- Closes the left end of a folded sheet pedestal and carries the vertical rail of a work table.
- Datum: the rail's centre line, on top of the base plate.
- Inside the pedestal: front face 70 mm ahead of the datum, back plate 126 mm behind it, underside of the deck 166 mm up. The bends are 4 mm inside.
- A bottom flange, 4 mm thick, runs from the front to 44 mm ahead of the datum.
- The rail takes M6 screws at 26 mm each side, 22 mm up, and 12 mm each side, 151 mm up. Its foot is 11 mm up.
- Loads: 300 N down, 78 mm out from this face; and 1,600 N straight outward on the rail, 177 mm up, from clamping the printing plate.
- Indoors. 400 a year.

The clamping force rules. About the rail's foot it puts 1,600 x 166/140 = 1.9 kN on the two upper screws, just under 1 kN each. A plate of 6 mm gives each M6 a full diameter of thread, so no nuts are needed inside the pedestal.

The plate is S235, laser cut and tapped, then welded to pedestal, base and back plate. It sits inside the folds, so its outline follows them: 5 mm corner radii at the front clear the 4 mm bends, and a step 4 mm high passes over the bottom flange with 1 mm to spare at its end. Its edges meet the sheet along front, flange and deck, which also keeps the pedestal square while it is welded. It is powder coated with the frame.

The model, in CadQuery:

```python
"""Left end. Lies on its outer face, with x toward the back and y up; the origin is the datum."""

import cadquery as cq

AXIS_Y = 82  # the rail's centre line, from the front edge of the base plate
HEAVY, MEDIUM, LIGHT = 8, 6, 4  # steel plate
M6 = 6
PED_D = 200
PED_H = 170
PED_Y = 8
PED_LIP = 30  # bottom flange
BACK_Y = PED_Y + PED_D
RAIL_Z = 19
RAIL_FOOT_HOLES = [(y, 11) for y in (-26, 26)]  # these heads stop the work table at the bottom
RAIL_SUNK_HOLES = [(y, 140) for y in (-12, 12)]
LEFT_END_HOLES = [(y, RAIL_Z - HEAVY + z) for y, z in RAIL_FOOT_HOLES + RAIL_SUNK_HOLES]
holes = LEFT_END_HOLES
d = M6

# Closes an end of the pedestal, inside its folds
front, back, lip = PED_Y + LIGHT - AXIS_Y, BACK_Y - AXIS_Y, PED_Y + PED_LIP + 1 - AXIS_Y
plate = (
    cq.Workplane("XY")
    .polyline([(front, LIGHT), (lip, LIGHT), (lip, 0), (back, 0), (back, PED_H - LIGHT), (front, PED_H - LIGHT)])
    .close()
    .extrude(MEDIUM)
    .edges("|Z and <X")
    .fillet(LIGHT + 1)
    .faces(">Z")
    .workplane(origin=(0, 0, 0))
    .pushPoints(holes)
    .hole(d)
)

result = plate
```
